Three tools reach down into our wet chamber through an opening in its roof, and spray must not come up to the rails above. Design the cover that travels with the gantry, 20 a year.

Datum: the row of tool axes with the gantry in mid-travel, y backward. The opening is 1,100 wide and reaches from y = −250 to 250. The gantry moves ±200. On it, the tools' Ø70 quills stand 200 apart and move ±300 sideways.

A second sheet travels with the tools, lies on your cover from y = −60 to 165, and seals round the quills with Ø81 rings on its underside. Its two screws, at y = 137 and up to 420 mm from the middle, have Ø10.5 heads that hang below it.

In front, a bellows 1,200 wide and 30 high closes the rest, and must be attached at y = −70. Two hangers come down at y = 440. PTFE liners, 1 mm thick, lie above and below the cover.

The cover must always overlap the roof's opening at the sides and rear, yet leave the quills free to move sideways. I cut it by laser from 3 mm 304 sheet, which stands the wet chamber, and fold one edge.

- It is 1,200 mm wide, so it laps the roof by 50 mm on each side.
- It reaches back to y = 465. With the gantry 200 mm forward, it still covers the opening's rear edge by 15 mm. The hangers are welded on just before its end.
- The slot is 1,090 mm wide. The outer quills' rings reach 300 + 200 + 40.5 = 540.5 mm, which leaves 4.5 mm.
- The slot runs from y = −45 to 150. It could be shorter for the quills alone, but the second sheet's screw heads travel in it too. That sheet laps it by 15 mm front and back.
- The front edge is folded up by 30 mm, and the bellows is fixed there. The fold also stiffens the 25 mm strip before the slot. Flat, over 1,100 mm, that strip would sag 5 · 0.0058 · 1,100⁴/(384 · 195,000 · 56) = 10 mm.

The model, in CadQuery:

```python
"""Roof slide. The sheet that travels with the gantry and shuts the chamber roof's opening but for a slot.

The row of tool axes, the brief's y = 0, lies at y = 350 here. z counts up from the floor, and the sheet's underside is at 1604.
"""

import cadquery as cq

CELL_TOP = 2460
STATION_R = 350
CHAMBER_T = 3
CHAMBER_TOP = 1600
X_TRAVEL = 600
TOOL_US = (-200, 0, 200)
GANTRY_V = 690

LINER_T = 1
COVER_Z0 = CHAMBER_TOP + CHAMBER_T + LINER_T
COVER_V0 = STATION_R - 70
ROOF_SLOT = (
    cq.Workplane("XY", origin=(0, STATION_R + 52.5, CHAMBER_TOP))
    .rect(X_TRAVEL + 2 * TOOL_US[2] + 90, 195)
    .extrude(CELL_TOP - CHAMBER_TOP)
    .edges("|Z")
    .fillet(20)
)

t = r = CHAMBER_T  # r is the inside radius

part = (
    cq.Workplane("YZ")
    .moveTo(COVER_V0, COVER_Z0 + 30)
    .lineTo(COVER_V0, COVER_Z0 + r + t)
    .tangentArcPoint((r + t, -r - t))
    .lineTo(GANTRY_V + 125, COVER_Z0)
    .lineTo(GANTRY_V + 125, COVER_Z0 + t)
    .lineTo(COVER_V0 + t + r, COVER_Z0 + t)
    .tangentArcPoint((-r, r))
    .lineTo(COVER_V0 + t, COVER_Z0 + 30)
    .close()
    .extrude(600, both=True)
    .cut(ROOF_SLOT)
)

result = part
```
